On a laboratory robot's arm, a round cap closes the opening through which the wrist joint's screws are reached. Something has to keep disinfectant and splashes out of that joint.

All diameters share the cap's axis. The opening in the painted aluminium arm is 48 mm. The nylon cap is 60 mm outside and has a 46.4 mm spigot that enters the opening. Two screws pull the cap down onto solid stops inside the spigot, which leaves a flat gap of 1.0 mm between cap and arm. The screws are light and the cap is thin, so the seal must not need much force. The cap comes off at each service and goes back on. We need 50 a year.

The gap is fixed at 1.0 mm by the stops, so the seal has to fill it without pushing the thin cap away. Closed-cell EPDM foam does this: it is soft, takes up no liquid and withstands wiping. A sheet of 1.5 mm is squeezed by a third.

The ring is 47 mm inside and 59 mm outside. The inside clears the cap's spigot by 0.3 mm all round, so the spigot centres the ring during fitting and no glue is needed. The outside ends 0.5 mm within the cap's rim, which hides the foam and guards it from the cloth. Between the opening's edge and the ring's outside, 5.5 mm of foam bears on the arm.

It is cut flat from sheet by laser. Fifty rings a year don't pay for a cutting die.

The model, in FreeCAD:

```python
"""Wrist cap gasket."""

import FreeCAD as App
import Part
from FreeCAD import Vector

GASKET_T = 1.5
CAPS = {2: (102, 157, -4), 3: (76, 139, 18), 4: (52, 178, 0), 5: (60, 106, 6)}  # arm joint: its cap's diameter; the other two numbers place the cap on the arm and don't shape this ring


def sleeve(bore, outside, z0, z1):
    base = Vector(0, 0, z0)
    return Part.makeCylinder(outside / 2, z1 - z0, base).cut(Part.makeCylinder(bore / 2, z1 - z0, base))


def cap_opening(axis):
    return CAPS[axis][0] - (7 if axis == 4 else 12)


axis = 5

result = sleeve(cap_opening(axis) - 1, CAPS[axis][0] - 1, 0, GASKET_T)
Part.show(result)
```
